A loaded cassette hangs from this member. It spans two side plates with inner faces 367.4 mm apart and carries two folding handles, one near each end, which together take 360 N.

Each plate offers two 4.5 holes, 58 apart and 5 below its top edge; screws reach 8.3 in. A clear cover lies with its upper face 14 below that edge. Another cassette stacks on top, so with the handles folded inward nothing may stand above the edge.

The handles are U-shaped, of 6 mm rod: legs 90 apart between centres, grip 77 from the pivot, ends 3.5 beyond it, with 3.2 eyes for 3 mm pins. They must swing at least 90 degrees and then meet a stop. Fingers must get under the folded grip.

It is washed in water. One per cassette, 600 a year.

I mill a tray from 6061-T6 plate, 367.4 x 105 x 10, with its top level with the edge. A folded 6 mm handle on a 3 mm floor ends 1 below it.

Rails 4 wide run along both sides. With the pivots 25.2 from the side plates, 180 N per handle gives 4,540 N·mm, and the two rails alone keep that to 34 MPa. At each end two lugs take the inner ends of the pins and also hold the M4 threads, 10 deep.

Pin holes are reamed in line through rail and lug. The pivot is 6 above the underside. A second pin, 6.5 further out and 1.2 higher, stops the handle at about 127 degrees. Where the rod's tail turns down, the floor drops to 1.5, because a 3 mm floor would foul it.

Two openings, 130 x 84, give fingertips 7 mm between the folded grips and the cover; lifting them in gloves is to be tested. Inside corners are rounded for the cutter, and the piece is anodised.

The model, in CadQuery:

```python
"""Bridge. x runs from plate to plate; z runs up from the underside, 10 below the plates' top edge."""

from math import radians, tan
import cadquery as cq

WIDTH = 391.4
SIDE_T = 12
INNER = WIDTH / 2 - SIDE_T
THREAD_PITCH = {3: 0.5, 4: 0.7}
CORE = {size: size - pitch for size, pitch in THREAD_PITCH.items()}
DOWEL_TIGHT = 2.98
BRIDGE_W = 105
BRIDGE_T = 10
FLOOR_T = 3
RAIL_W = 4
TRAY_HALF, TRAY_R = BRIDGE_W / 2 - RAIL_W, 3.5
LUG_START, LUG_SIDES = 153, (19, 37)
BRIDGE_SCREWS = (-29, 29)
BRIDGE_TAP = (4, 10, 12.5)
OPENING, OPENING_W, OPENING_R = (20, 150), 84, 7
TAIL_START, TAIL_FLOOR = 152, 1.5  # room for the handle's tail
ROD_D = 6
PIVOT, BACKSTOP = (158.5, FLOOR_T + ROD_D / 2), (165, 7.2)


def blind_thread(size, thread_depth, drill_depth, point=118):
    """A blind hole along +x that ends in the point of its drill."""
    core_r = CORE[size] / 2
    profile = [
        (0, 0),
        (0, size / 2),
        (thread_depth, size / 2),
        (thread_depth, core_r),
        (drill_depth, core_r),
        (drill_depth + core_r / tan(radians(point / 2)), 0),
    ]
    return cq.Workplane("XY").polyline(profile).close().revolve(360, (0, 0, 0), (1, 0, 0))


def tray_outline():
    """The bridge's floor: between the rails and round the four lugs, running out at both ends."""
    out = INNER + 3 * TRAY_R
    near, far = LUG_SIDES
    quarter = [(out, near), (LUG_START, near), (LUG_START, far), (out, far), (out, TRAY_HALF)]
    half = [(x, -y) for x, y in reversed(quarter)] + quarter
    return half + [(-x, -y) for x, y in half]


tray = (
    cq.Workplane("XY", origin=(0, 0, FLOOR_T))
    .polyline(tray_outline()).close()
    .extrude(BRIDGE_T)
    .edges("|Z").fillet(TRAY_R)
)

tail_end = INNER + 3 * TRAY_R
tails = (
    cq.Workplane("XY", origin=(0, 0, TAIL_FLOOR))
    .rarray(TAIL_START + tail_end, LUG_SIDES[1] + TRAY_HALF, 2, 2)
    .rect(tail_end - TAIL_START, TRAY_HALF - LUG_SIDES[1])
    .extrude(BRIDGE_T)
    .edges("|Z").fillet(TRAY_R)
)

openings = (
    cq.Workplane("XY")
    .pushPoints([(end * sum(OPENING) / 2, 0) for end in (-1, 1)])
    .rect(OPENING[1] - OPENING[0], OPENING_W)
    .extrude(BRIDGE_T)
    .edges("|Z").fillet(OPENING_R)
)

dowels = (
    cq.Workplane("XZ")
    .pushPoints([(end * x, z) for end in (-1, 1) for x, z in (PIVOT, BACKSTOP)])
    .circle(DOWEL_TIGHT / 2)
    .extrude(BRIDGE_W / 2, both=True)
)

bridge = (
    cq.Workplane("XY")
    .box(2 * INNER, BRIDGE_W, BRIDGE_T, centered=(True, True, False))
    .cut(tray)
    .cut(tails)
    .cut(openings)
    .cut(dowels)
)

for y in BRIDGE_SCREWS:
    thread = blind_thread(*BRIDGE_TAP).translate((-INNER, y, BRIDGE_T / 2))
    bridge = bridge.cut(thread).cut(thread.mirror("YZ"))

result = bridge
```
